Design the shaft of a 400 W servo motor: 3.8 N m peak, 6,000 r/min, 245 N radial at z −15 and 70 N axial.

All z from the motor's mounting face, positive rearward:
- Buyer's pulley: bore 14, on an h6 seat ending at z −30, with a 5 mm DIN 6885 key and an M5 end screw. The motor's pilot stands out to z −3, and the pulley must not rub on it.
- Lip seal for a nominal 15 mm shaft: z 2.6 to 5.6.
- Front bearing 15 × 35 × 11: z 7.1 to 18.1, fitted over the drive end.
- Rotor core and two end rings, bore 16: z 20.5 to 67.5.
- Rear bearing 12 × 28 × 8: z 78 to 86.
- Encoder's hollow shaft, bore 8: z 90 to 99, where its floor rests. An M3 screw enters 6 from behind.

Both bearings and the core are fitted from the ends. We build 50,000 a year.

Diameters fall away from one 19 mm collar, so everything goes on from its own end and stops at a shoulder. The collar stands between the front bearing and the rotor.

C45 bar is strong enough, but too soft for the seal, so the seal's track is hardened. At the relief beside the front bearing, 14.5 across, the belt load bends it with 6,320 N mm, or 21 MPa. It is turned from both ends, the keyway is milled, the track is induction-hardened, and track and seats are ground between centres. Reliefs 1 wide and 0.25 deep let the wheel run out at the shoulders. The centres rest in the two threads' mouths, which are 60° cones: 6.6 across and 1.4 deep at the drive end, 4 across and 0.9 deep at the encoder's end. A 60° centre would touch the usual 90° countersink only on its inner edge, and that is too poor a rest for grinding bearing seats.

The seal's track is ground to 14.9, so the front bearing passes over it without scratching it. At 6,000 r/min the lip runs on it at 4.7 m/s, and above 4 m/s a seal wants 55 HRC; in plain bar, at about 200 HB, it would wear a groove and leak. So the shaft is induction-hardened to 55 HRC from z 1 to 6, ahead of the grinding. The bearing seats are 15.005 and 12.005, and the core's seat is 16.03 for a press fit. Behind the core a 14.4 neck ends in the rear bearing's shoulder.

A shoulder at z −4 stops the pulley 1 mm clear of the pilot. The keyway is 3 deep, 25 long and open at the end. The encoder's stub is 7.99, tapped M3, 8 deep.

CAD program (CadQuery, mm):

```python
"""Shaft."""

import cadquery as cq

LEAD_IN = 0.4
FRONT_BEARING, REAR_BEARING = (15, 35, 11, 21.4), (12, 28, 8, 17.1)
SEAL_W = 3
SEAL_Z = 2.6
SEAL_CHAMFER = 0.3
WAVE_H = 1
SHIM_T = 0.2
WASHER_SEAT = SEAL_Z + SEAL_W + SEAL_CHAMFER
FRONT_BEARING_Z, REAR_BEARING_Z = WASHER_SEAT + WAVE_H + SHIM_T, 78
PILOT_H = 3
SHEET, SHEETS, STACK_Z = 0.5, 84, 23
STACK_L = SHEET * SHEETS
CORE_BORE = 16
CORE_FIT = 0.03
BALANCE_RING_T = 2.5
SHAFT_D, SHAFT_OUT, SHAFT_CHAMFER = 14, 30, 0.9
KEY_W = 5
KEY_DEPTH = 3
KEY_L = 25
END_THREAD_D, END_THREAD_DEPTH, END_SINK_D = 5, 10, 6.6
HUB_SHOULDER, HUB_SHOULDER_CHAMFER = -PILOT_H - 1, 0.25  # a pulley that is pushed home stays clear of the pilot
TRACK_D, TRACK_RAMP = 14.9, 0.5  # the seal's track lies low in 15 h11, so that the bearing passes over it without touching; hardened to 55 HRC from z 1 to 6, then ground
COLLAR_D, NECK_D, STUB_D, STUB_Z, SHAFT_END = 19, 14.4, 8, 87.5, 99
JOURNAL_FIT, STUB_PLAY = 0.005, 0.01  # the middle of k5; the encoder runs true on the stub
RELIEF_W, RELIEF_DEPTH, STUB_THREAD_DEPTH, STUB_SINK_D = 1, 0.25, 8, 4


def revolved(points):
    """A closed profile of (radius, z), revolved about z."""
    return cq.Workplane("XZ").polyline(points).close().revolve(360, (0, 0, 0), (0, 1, 0))


FRONT_SHOULDER = FRONT_BEARING_Z + FRONT_BEARING[2]
CORE_SHOULDER, CORE_SEAT_END = STACK_Z - BALANCE_RING_T, STACK_Z + STACK_L + BALANCE_RING_T + 1
FRONT_JOURNAL, REAR_JOURNAL = FRONT_BEARING[0] + JOURNAL_FIT, REAR_BEARING[0] + JOURNAL_FIT
SHAFT_FRONT = [(FRONT_JOURNAL, FRONT_SHOULDER, HUB_SHOULDER, HUB_SHOULDER_CHAMFER), (SHAFT_D, HUB_SHOULDER, -SHAFT_OUT, SHAFT_CHAMFER)]
SHAFT_REAR = [(CORE_BORE + CORE_FIT, CORE_SHOULDER, CORE_SEAT_END, LEAD_IN), (NECK_D, CORE_SEAT_END, REAR_BEARING_Z, 0.2),
              (REAR_JOURNAL, REAR_BEARING_Z, STUB_Z, LEAD_IN), (STUB_D - STUB_PLAY, STUB_Z, SHAFT_END, LEAD_IN)]
SEAL_TRACK = [(TRACK_D / 2, HUB_SHOULDER), (TRACK_D / 2, WASHER_SEAT), (FRONT_JOURNAL / 2, WASHER_SEAT + TRACK_RAMP)]
RELIEFS = [(SHAFT_D, HUB_SHOULDER - RELIEF_W), (FRONT_BEARING[0], FRONT_SHOULDER - RELIEF_W),  # the wheel's run-outs: diameter, lower z
           (CORE_BORE, CORE_SHOULDER), (REAR_BEARING[0], REAR_BEARING_Z), (STUB_D, STUB_Z)]


def stepped(steps):
    points = []
    for d, start, end, bevel in steps:
        way = 1 if end > start else -1
        points += [(d / 2, start), (d / 2, end - way * bevel), (d / 2 - bevel, end)]
    return points


part = revolved([(0, -SHAFT_OUT), *stepped(SHAFT_FRONT)[::-1], (COLLAR_D / 2, FRONT_SHOULDER),
                 (COLLAR_D / 2, CORE_SHOULDER), *stepped(SHAFT_REAR), (0, SHAFT_END)])
part = part.cut(revolved([*SEAL_TRACK, (COLLAR_D / 2, WASHER_SEAT + TRACK_RAMP), (COLLAR_D / 2, HUB_SHOULDER)]))
for d, z in RELIEFS:
    part = part.cut(revolved([(d / 2 - RELIEF_DEPTH, z), (d / 2 + 1, z), (d / 2 + 1, z + RELIEF_W), (d / 2 - RELIEF_DEPTH, z + RELIEF_W)]))

key_plane = cq.Plane(origin=(0, SHAFT_D / 2 - KEY_DEPTH, -SHAFT_OUT), xDir=(0, 0, 1), normal=(0, 1, 0))
part = part.cut(cq.Workplane(key_plane).slot2D(2 * KEY_L, KEY_W).extrude(KEY_DEPTH + 1))

# the threads' mouths are 60-degree cones for the grinder's centres
part = (
    part.faces("<Z").workplane(origin=(0, 0, 0))
    .cskHole(END_THREAD_D, END_SINK_D, 60, depth=END_THREAD_DEPTH)
    .faces(">Z").workplane(origin=(0, 0, 0))
    .cskHole(3, STUB_SINK_D, 60, depth=STUB_THREAD_DEPTH)
)

result = part
```
